Design the left control surface of a tailless drone, 60 a year. Positions are x forward from the propeller, y out from the aircraft's middle, z up from the ground.

It turns on a 1.5 mm wire along the line from (214, 123, 159) to (240, 492, 188). The wing leaves room from y = 123 to 436, with a round cove of 5.2 mm radius at the root and 4.7 mm at the outer end; the cove's lips lie 3.2 mm ahead of the axis. The trailing edge runs from (178, 123, 161) toward (211, 492, 191) and is 1.2 mm thick.

Wing tabs, 1.5 mm thick, hold the wire at y = 138, 300 and 417. Bearing plates of 1.5 mm belong in this part, 1.8 mm outboard of each tab. A 1.5 mm horn stands at y = 316, its foot 2.5 to 17 mm behind the axis. The wire enters from the root and must come out again.

Travel is ±22 degrees against 0.7 N m, with a positive stop before 27. A servo that stalls against the stop can bring 3.1 N m.

A surface 310 mm long and 36 to 30 mm deep behind its axis has to be light and still hold a horn and three bearings. I sinter it hollow in PA12, with a 0.8 mm skin, lying flat. It is left solid round the bearing plates, the horn and the wire's end. Six 4.1 mm holes in the nose let the powder out.

The nose is round about the axis and leaves 0.6 mm to the cove, so the gap stays the same as it turns.

The wire's bore is 1.9 mm, so the wire runs only in the plates and not on nylon. Funnels lead its tip back into the bore as it is pushed through. At the root a slot takes its bent end, under a small screw that backs out to free the wire.

Lugs above and below, from y = 318 to 330, meet the cove's lips at 25 degrees. They stand next to the horn, so a stalled servo twists little of the surface.

The stop can't hold a servo that stalls at its full torque. The lips take 3.1 N m only 4.1 mm from the axis, so 760 N press on a strip 12 mm long and 0.9 mm high: 70 N/mm², where PA12 yields at about 45. The wire carries that force too, in plates and tabs of 1.5 mm, so longer lugs alone don't help. I therefore ask the drive's designer for a servo whose torque is limited to 0.4 N m instead of 1.1, with the limit set before it goes into the wing. That brings 1.1 N m to the stop, or 25 N/mm² on the lips, and still gives 0.75 N m at mid-travel against the 0.7 needed. With the pushrod's push, the tab and plate nearest the horn then take up to 290 N, or 290 / (1.5 × 1.5) = 130 N/mm² under the wire, where phenolic laminate bears about 160.

CAD program (CadQuery, mm):

```python
"""Left elevon."""

import math
import cadquery as cq

SKIN = 0.8
FIT = 0.3
GLUE = 0.2
ROOT_Y = 123
TIP_Y = 492
ROOT = (ROOT_Y, (545, 157), (214, 159), (178, 161), 36)  # y; x and z of leading edge, hinge and trailing edge; thickness
TIP = (TIP_Y, (332, 181), (240, 188), (211, 191), 14)
CAMBER, EDGE = 0.01, 1.2  # of the run to the hinge; thickness of the trailing edge
ELEVON_END, END_GAP = 436, 1.5
COVE_LIP = 3.2
TAB_YS = (138, 300, 417)
TAB = (22, 5.6, 1.5)
WIRE = (1.5, 296)
KNUCKLE = (2.4, 9, 1.4)
KNUCKLE_Y = TAB[2] + FIT
WIRE_BEND = 2.25
KEEPER_AT = (-8.5, 2.4)
FUNNEL = (4.4, 2)
STOP_YS, STOP_ANGLE = (318, 330), 25  # lugs above and below the elevon meet the cove's lips; they hold a servo limited to 0.4 N m
SERVO_Y = 316
PLATE = 1.5
HORN_FOOT = (-17, -2.5, -1)  # back, front and bottom


def polar(r, angle):
    return r * math.cos(math.radians(angle)), r * math.sin(math.radians(angle))


def mix(a, b, share):
    return a + (b - a) * share


def block(x0, x1, y0, y1, z0, z1):
    return cq.Solid.makeBox(x1 - x0, y1 - y0, z1 - z0, cq.Vector(x0, y0, z0))


def rod(d, start, end):
    way = end - start
    return cq.Solid.makeCylinder(d / 2, way.Length, start, way)


def half_thickness(share, thick):
    """NACA four-digit thickness, with a blunt trailing edge."""
    return 5 * thick * (0.2969 * math.sqrt(share) - 0.126 * share - 0.3516 * share ** 2 + 0.2843 * share ** 3 - 0.1036 * share ** 4) + EDGE / 2 * share


def foil_point(foil, u, side):
    """u runs from the leading edge (0) to the hinge (1); side is 1 above, -1 below and 0 on the camber line."""
    y, lead, hinge, trail, thick = foil
    run, chord = lead[0] - hinge[0], lead[0] - trail[0]
    half = half_thickness(u * run / chord, thick)
    camber = 4 * CAMBER * run * u * (1 - u)
    return cq.Vector(lead[0] - u * run, y, mix(lead[1], hinge[1], u) + camber + side * half)


def span_share(y):
    return (y - ROOT_Y) / (TIP_Y - ROOT_Y)


def wing_point(y, u, side):
    return mix(foil_point(ROOT, u, side), foil_point(TIP, u, side), span_share(y))


def trailing_point(y):
    return cq.Vector(mix(ROOT[3][0], TIP[3][0], span_share(y)), y, mix(ROOT[3][1], TIP[3][1], span_share(y)))


HINGE_WAY = (wing_point(TIP_Y, 1, 0) - wing_point(ROOT_Y, 1, 0)).normalized()


def hinge_place(y):
    """A place on the left hinge line: y along it, x forward along the chord."""
    forward = wing_point(y, 0, 0) - wing_point(y, 1, 0)
    forward = forward - HINGE_WAY * forward.dot(HINGE_WAY)
    return cq.Location(cq.Plane(wing_point(y, 1, 0), forward, forward.cross(HINGE_WAY)))


LINKAGE = hinge_place(SERVO_Y)
ELEVON_ROOT = hinge_place(ROOT_Y + END_GAP)
KNUCKLE_PLACES = [hinge_place(y) * cq.Location((0, KNUCKLE_Y, 0)) for y in TAB_YS]


def nose_radius(y):
    return wing_point(y, 1, 1).z - wing_point(y, 1, 0).z


def elevon_wire(y, depth=0):
    """The elevon's section, or the hollow `depth` inside it."""
    hinge, r = wing_point(y, 1, 0), nose_radius(y)
    share = (r - depth - EDGE / 2 + (0.2 if depth else 0)) / (r - EDGE / 2)
    end, half = mix(hinge, trailing_point(y), share), EDGE / 2 - (0.2 if depth else 0)
    top, bottom = hinge + cq.Vector(0, 0, r - depth), hinge - cq.Vector(0, 0, r - depth)
    tail = [bottom, end - cq.Vector(0, 0, half), end + cq.Vector(0, 0, half), top]
    nose = cq.Edge.makeThreePointArc(top, hinge + cq.Vector(r - depth, 0, 0), bottom)
    return cq.Wire.assembleEdges([nose, *(cq.Edge.makeLine(a, b) for a, b in zip(tail, tail[1:]))])


def stop_wire(y, side):
    """A lug whose face lies on the cove's lip when the elevon has turned by STOP_ANGLE toward it."""
    r, (c, s) = nose_radius(y), polar(1, STOP_ANGLE)
    face = [(COVE_LIP * c - z * s, COVE_LIP * s + z * c) for z in (1, r + 0.8)]
    return cq.Wire.makePolygon([wing_point(y, 1, 0) + cq.Vector(x, 0, side * z) for x, z in (*face, (-6, face[0][1]))], close=True)


def knuckle_slot(gap):
    """The knuckle with `gap` around it, open toward the front."""
    r, tail, half = (size + gap for size in KNUCKLE)
    slope = math.degrees(math.atan2(r - half, tail))
    (mx, mz), (ex, ez) = polar(r, 90 + slope), polar(r, 90 + 2 * slope)
    return (
        cq.Workplane("XZ")
        .moveTo(10, r)
        .lineTo(0, r)
        .threePointArc((mx, mz), (ex, ez))
        .lineTo(-tail, half)
        .lineTo(-tail, -half)
        .lineTo(ex, -ez)
        .threePointArc((mx, -mz), (0, -r))
        .lineTo(10, -r)
        .close()
        .extrude(PLATE / 2 + gap, both=True)
        .val()
    )


def make_left_elevon():
    y0, y1 = ROOT_Y + END_GAP, ELEVON_END - END_GAP
    (back, front, low), bore, (keeper, deep) = HORN_FOOT, WIRE[0] + 2 * GLUE, KEEPER_AT

    hollow = cq.Workplane(obj=cq.Solid.makeLoft([elevon_wire(y0 + 1.5, SKIN), elevon_wire(y1 - 1, SKIN)], True))
    for y in TAB_YS:
        hollow = hollow.cut(block(-KNUCKLE[1] - 1.5, 6, -4.5, 4.5, -7, 7).moved(hinge_place(y)))
    hollow = (
        hollow
        .cut(block(keeper - 3.5, 6, -2, 10, -7, 7).moved(ELEVON_ROOT))
        .cut(block(-4, 6, 0, STOP_YS[1] - SERVO_Y, -7, 7).moved(LINKAGE))
        .cut(cq.Workplane().box(2 * (1.5 - back), 5, 14).val().moved(LINKAGE))
    )

    elevon = cq.Workplane(obj=cq.Solid.makeLoft([elevon_wire(y0), elevon_wire(y1)], True)).cut(hollow)
    for side in (1, -1):
        elevon = elevon.union(cq.Workplane(obj=cq.Solid.makeLoft([stop_wire(y, side) for y in STOP_YS], True)))

    tab_slot = cq.Workplane(origin=(3, 0, 0)).box(13.4, TAB[2] + 1, 14).val()
    for y in TAB_YS:
        elevon = elevon.cut(tab_slot.moved(hinge_place(y)))
    for place in KNUCKLE_PLACES:
        elevon = elevon.cut(knuckle_slot(GLUE).moved(place))
    elevon = elevon.cut(block(back - GLUE, front + GLUE, -PLATE / 2 - GLUE, PLATE / 2 + GLUE, low, 9).moved(LINKAGE))

    elevon = elevon.cut(rod(bore, wing_point(ROOT_Y, 1, 0), wing_point(TAB_YS[-1] + 6, 1, 0)))
    for place, y in (*((hinge_place(y), -4.6) for y in TAB_YS[1:]), (LINKAGE, -2.6)):
        funnel = cq.Solid.makeCone(FUNNEL[0] / 2, WIRE[0] / 2, FUNNEL[1], cq.Vector(0, y, 0), cq.Vector(0, 1, 0))
        elevon = elevon.cut(funnel.moved(place))

    for x, more in ((keeper, 0), (-WIRE_BEND - 0.5, WIRE_BEND)):
        elevon = elevon.cut(block(x, 0, -2, deep + WIRE[0] + more, -bore / 2 - 0.05, bore / 2 + 0.05).moved(ELEVON_ROOT))
    seat = cq.Vector(keeper, deep, 0)
    elevon = (
        elevon
        .cut(cq.Solid.makeCylinder(2.4, 5, seat, cq.Vector(0, -1, 0)).moved(ELEVON_ROOT))
        .cut(cq.Solid.makeCylinder(0.85, 8, seat, cq.Vector(0, 1, 0)).moved(ELEVON_ROOT))
    )

    outlet = cq.Solid.makeCylinder(2.05, 4, cq.Vector(2, 0, 0), cq.Vector(1, 0, 0))
    for y in (150, 205, 260, 309, 370, 428):
        elevon = elevon.cut(outlet.moved(hinge_place(y)))  # the powder leaves here
    return elevon


result = make_left_elevon()
```
